Design the disc that shuts a DN350 water main at 10 bar from either side, 600 a year. Measure from the stem axis toward the sealing face; the disc's own axis lies 3 mm beside the stem. The 39.97 mm stem runs right through, in bushes centred 200 mm each side of the pipe axis; their sleeves end at 173. It has 16 mm cross holes at ±31 for pins 70 long, and turns the disc with up to 760 N m. The seal lies between 40 and 50 mm, with a T-head of 302 to 318 mm diameter that needs 2.5 mm more depth; a ring 253.5 inside, 337 outside and 12 thick, with twelve 11 mm holes on 284, clamps it from 50 mm. The body's conical seat is 350 across at 45 mm. Stem bore and pins must stay dry. Epoxy, about 0.25 mm thick and not drawn, coats the outside, the O-ring grooves and the plugs' spot faces.

The water's 96 kN bends the disc between its bushes with 48 kN × (200 − 74) mm = 6 kN m. Ductile iron, sand-cast with a cored stem hole, puts metal where that acts: a 66 mm lug from rim to rim, 344 mm long, behind a 24 mm plate with four cross ribs.

The rim is 342 mm across, so only the seal meets the seat. A 252 mm land centres the ring. Behind the ring's bolts the iron is 27 mm thick, so the M10 holes, 21.5 deep, stay blind.

Bosses round the pins have spot faces 50 mm from the stem, tapped M20 x 1.5. Screw plugs there seal the holes and trap the pins with 1 mm to spare at each end. A 46 mm groove near each end of the lug takes an O-ring on the stem.

The model, in build123d:

```python
"""Disc."""

import math
from build123d import *

SEAL_OFFSET = 45  # first eccentricity: sealing plane ahead of the stem
STEM_X = -3  # second eccentricity: stem beside the pipe axis
CAST_FILLET = 3
BORE_D = 370
DISC_FACE, DISC_LAND_D = 62, 252
DISC_PLATE_T, DISC_RIM_BACK, DISC_RIM_D, DISC_RIM_IN = 24, 26, 342, 250
DISC_BAND_D, DISC_BAND_BACK = 300, 23  # the rim is deeper behind the tapped holes
LUG_D, LUG_TO = 66, 172  # one lug from rim to rim: it is the beam that carries the pressure to the bushes
LUG_SPLAY, LUG_FILLET, LUG_TOE = 20, 7, 14  # the flanks spread the thrust into the rim; their toes are turned back to clear the seat
DISC_RIB_W, DISC_RIB_PITCH, DISC_RIB_BACK = 14, 62, 29
LUG_GROOVE_D = 46
LUG_GROOVE_W = 5.3
LUG_LIP_D, LUG_LIP = 41, 3  # outside that groove, with room for the epoxy
PIN_D = 16
PIN_AT = DISC_RIB_PITCH / 2
PIN_BOSS_TOP, PIN_BOSS_FOOT, PIN_BOSS_BACK = (103, 34), (109, 38), -20  # across the lug, each on a rib
PLUG_FACE, PLUG_SEAT_D = 50, 28  # a plug at each end of a pin keeps it in, and seals on the coated spot face
PLUG_D = 20
PLUG_L = 14
RING_T = 12
RING_CIRCLE, RING_BOLTS = 284, 12
SEAL_GAP = 10
SEAL_HEAD_D = 302
SEAL_HEAD_W = 8
SEAL_HEAD_H = 2.5
STEM_D = 40
TAPPED = {"plate": 8, "stud": 19, "bottom": 16, "ring": 21.5, "plug": 18.5, "cover": 16, "end": 16, "indicator": 14, "hub": 20}  # depths
RING_SEAT = DISC_FACE - RING_T
SEAL_BACK = SEAL_OFFSET - SEAL_GAP / 2
LUG_GROOVE = (LUG_TO - LUG_LIP - LUG_GROOVE_W, LUG_TO - LUG_LIP)
STEM_PLANE = Plane.XZ.shift_origin((STEM_X, 0, 0))
PLUG_SEATS = [Plane((STEM_X + side * PLUG_FACE, y, 0), (0, 1, 0), (side, 0, 0)) for side in (1, -1) for y in (PIN_AT, -PIN_AT)]
UP = (Align.CENTER, Align.CENTER, Align.MIN)
DOWN = (Align.CENTER, Align.CENTER, Align.MAX)


def outline(points, plane=Plane.XZ):
    """A closed sketch through (u, v) corners; a third number rounds that corner."""
    with BuildSketch() as sketch:
        with BuildLine():
            Polyline(*[p[:2] for p in points], close=True)
        make_face()
        for u, v, radius in (p for p in points if len(p) == 3):
            fillet(sketch.vertices().sort_by_distance((u, v, 0))[0], radius)
    return plane * sketch.sketch


def ring_places(z):
    return [Pos(0, 0, z) * place for place in PolarLocations(RING_CIRCLE / 2, RING_BOLTS, 180 / RING_BOLTS).local_locations]


def level(part, *heights):
    """The edges that lie flat at those heights."""
    return part.edges().filter_by(lambda edge: any(all(abs((edge @ t).Z - z) < 0.001 for t in (0, 0.3, 0.6, 1)) for z in heights))


def rib_section(middle, width, top, plane):
    """A rib on the disc's back, with leaning flanks and a rounded top."""
    foot = width / 2 + (RING_SEAT - top) / 6
    return outline([(middle - foot, RING_SEAT), (middle - width / 2, top, 2.5), (middle + width / 2, top, 2.5), (middle + foot, RING_SEAT)], plane)


def disc_back():
    """The cast side of the disc, running on past its rim; the face looks along z, the stem runs along y at z = 0."""
    plate_back, beyond = DISC_FACE - DISC_PLATE_T, BORE_D / 2
    with BuildPart() as back:
        revolve(outline([(0, DISC_FACE), (beyond + 15, DISC_FACE), (beyond + 15, DISC_RIM_BACK), (DISC_BAND_D / 2 + 8, DISC_RIM_BACK, 12), (DISC_BAND_D / 2, DISC_BAND_BACK, 8),
                         (DISC_RIM_IN / 2, DISC_BAND_BACK, 3), (DISC_RIM_IN / 2 - 12, plate_back, 8), (0, plate_back)], Plane.YZ), Axis.Z)
        # the stem's lug, the pins' bosses and the cross ribs, blended into the plate
        with BuildSketch(STEM_PLANE):
            with BuildLine():
                crown = CenterArc((0, 0), LUG_D / 2, 180 + LUG_SPLAY, 180 - 2 * LUG_SPLAY)
                foot = (crown @ 1).X + math.tan(math.radians(LUG_SPLAY)) * (RING_SEAT - (crown @ 1).Y)
                Polyline(crown @ 1, (foot, RING_SEAT), (-foot, RING_SEAT), crown @ 0)
            make_face()
        extrude(amount=beyond, both=True)
        fillet(back.edges(Select.NEW), LUG_FILLET)
        for y in (-PIN_AT, PIN_AT):
            with BuildPart() as boss:
                for z, sizes in ((PIN_BOSS_BACK, PIN_BOSS_TOP), (RING_SEAT, PIN_BOSS_FOOT)):
                    with BuildSketch(Plane((STEM_X, y, z))):
                        Rectangle(*sizes)
                loft(ruled=True)
                fillet(boss.edges() - level(boss, RING_SEAT), CAST_FILLET)
            fillet(back.edges(Select.NEW), CAST_FILLET)
        for k in (-1.5, -0.5, 0.5, 1.5):
            extrude(rib_section(k * DISC_RIB_PITCH, DISC_RIB_W, DISC_RIB_BACK, Plane.YZ), DISC_RIM_IN / 2, both=True)
            fillet(back.edges(Select.NEW), CAST_FILLET)
    return back.part


head, rim, far = SEAL_HEAD_D / 2, DISC_RIM_D / 2, BORE_D / 2
with BuildPart() as disc:
    add(disc_back())
    # face, seat of the ring, groove for the seal's head, and the rim, which runs out over the lug's ends
    revolve(outline([(0, DISC_FACE), (DISC_LAND_D / 2 - 0.5, DISC_FACE), (DISC_LAND_D / 2, DISC_FACE - 0.5), (DISC_LAND_D / 2, RING_SEAT), (head, RING_SEAT),
                     (head, SEAL_BACK - SEAL_HEAD_H), (head + SEAL_HEAD_W, SEAL_BACK - SEAL_HEAD_H), (head + SEAL_HEAD_W, SEAL_BACK), (rim, SEAL_BACK, 1),
                     (rim - 2, DISC_RIM_BACK - 1.5, 2.5), (far, LUG_TOE), (far, -LUG_D), (0, -LUG_D)]), Axis.Z, mode=Mode.INTERSECT)
    Box(BORE_D, 2 * LUG_TO, BORE_D, mode=Mode.INTERSECT)
    # stem bore with the grooves of its O-rings, pin holes with the ports of their plugs, tapped holes for the ring
    mouth = [(STEM_D / 2, LUG_GROOVE[0]), *[(LUG_GROOVE_D / 2, y) for y in LUG_GROOVE], (LUG_LIP_D / 2, LUG_GROOVE[1]), (LUG_LIP_D / 2, LUG_TO - 1),
             (LUG_LIP_D / 2 + 1, LUG_TO), (0, LUG_TO)]
    revolve(outline([*mouth, *[(r, -y) for r, y in mouth[::-1]]], Plane((STEM_X, 0, 0))), Axis((STEM_X, 0, 0), (0, 1, 0)), mode=Mode.SUBTRACT)
    with Locations((STEM_X, 0, 0)):
        with GridLocations(0, 2 * PIN_AT, 1, 2):
            Cylinder(PIN_D / 2, 2 * LUG_D, rotation=(0, 90, 0), mode=Mode.SUBTRACT)
    with Locations(*PLUG_SEATS):
        Cylinder(PLUG_SEAT_D / 2, PLUG_L, align=UP, mode=Mode.SUBTRACT)
        Cylinder(PLUG_D / 2, TAPPED["plug"], align=DOWN, mode=Mode.SUBTRACT)
    with Locations(*ring_places(RING_SEAT)):
        Cylinder(10 / 2, TAPPED["ring"], align=DOWN, mode=Mode.SUBTRACT)

result = disc.part
```
